Background: a robot's carriage ends in a plate edge 39 mm thick, with 0.4 mm chamfers, which is too thin and too high to meet the end buffer squarely. Something on each end of the carriage must do so. Heights are from the middle of that edge, sideways sizes from the buffer's line.

Requirements:
- Fixing: two M12 threads in the edge, 24 mm deep, at ±44 mm and height 0.
- Buffer: 80 mm across and 80 mm long, centre 21.5 mm below height 0, mounted on a fixed wall.
- Even with the buffer destroyed, the carriage's edge must stay 85 mm from the wall, or its guides leave their rails.
- Force: 43 kN.
- The deck passes 64.5 mm below height 0.
- Two to a robot, 800 a year.

The block has to be a solid spacer first: 90 mm long, so the carriage stays clear of the wall by itself if the buffer fails. A piece this thick with a plain outline is flame-cut from S235 slab; only the holes are machined.

Its face is 120 mm wide and reaches from 56 mm below the edge's middle to 30 mm above. That covers the buffer except for its lowest 5.5 mm, and leaves 8.5 mm over the deck.

The buffer pushes 2.4 mm below the plate's lower chamfer, where the flat of the edge ends, so the block tries to tip: 43 kN × 2.4 mm = 103 N m, or about 5.4 kN on the two M12 together. They hold this easily.

Counterbores of 20 mm sink the screw heads 50 mm deep. The grip is then 40 mm and a 60 mm screw is enough. The upper corners are bevelled. A small groove in the top and a blind 18 mm hole in the face complete the shape.

CAD program (OpenSCAD, mm):

```openscad
// Stop block, standing on the face that meets the carriage: x is sideways, y is height, z is the distance from the plate's edge.

$fn = 96;

eps = 0.01;
DRILL_POINT = 0.182; // length of a 140 degree point, in diameters

STOP_BLOCK = 90;
STOP_BLOCK_HEADS = 40;
STOP_BLOCK_FACE = [[-60, -56], [60, -56], [60, 10], [40, 30], [5, 30, 2], [5, 22, 2], [-5, 22, 2], [-5, 30, 2], [-40, 30], [-60, 10]];
STOP_SCREWS = [[-44, 0], [44, 0]];

// The arc of radius r that rounds corner b between its neighbours a and c.
function bend(a, b, c, r) =
    let (
        u = (a - b) / norm(a - b),
        v = (c - b) / norm(c - b),
        half = acos(u * v) / 2,
        centre = b + (u + v) / norm(u + v) * r / sin(half),
        p = b + u * r / tan(half) - centre,
        q = b + v * r / tan(half) - centre,
        first = atan2(p[1], p[0]),
        turn = (180 - 2 * half) * sign(cross(p, q)),
        steps = ceil($fn * abs(turn) / 360)
    )
    [for (i = [0 : steps]) centre + r * [cos(first + turn * i / steps), sin(first + turn * i / steps)]];

function xy(p) = [p[0], p[1]];

// A polygon of corners [x, y] or [x, y, radius].
module outline(corners, radius) {
    n = len(corners);
    polygon([
        for (i = [0 : n - 1])
            let (corner = corners[i], r = len(corner) > 2 ? corner[2] : radius)
            each bend(xy(corners[(i + n - 1) % n]), xy(corner), xy(corners[(i + 1) % n]), r)
    ]);
}

module drilled(points, d, start, end) {
    for (p = points)
        translate([p[0], p[1], end])
            rotate_extrude()
                polygon([[0, -DRILL_POINT * d], [d / 2, 0], [d / 2, start - end + eps], [0, start - end + eps]]);
}

module recess(points, d, start, end) {
    for (p = points)
        translate([p[0], p[1], end])
            cylinder(d = d, h = start - end + eps);
}

difference() {
    linear_extrude(STOP_BLOCK)
        outline(STOP_BLOCK_FACE, 6);
    recess(STOP_SCREWS, 20, STOP_BLOCK, STOP_BLOCK_HEADS);
    drilled(STOP_SCREWS, 13.5, STOP_BLOCK_HEADS, -0.5);
    drilled([[0, -21]], 18, STOP_BLOCK, STOP_BLOCK - 30);
}
```
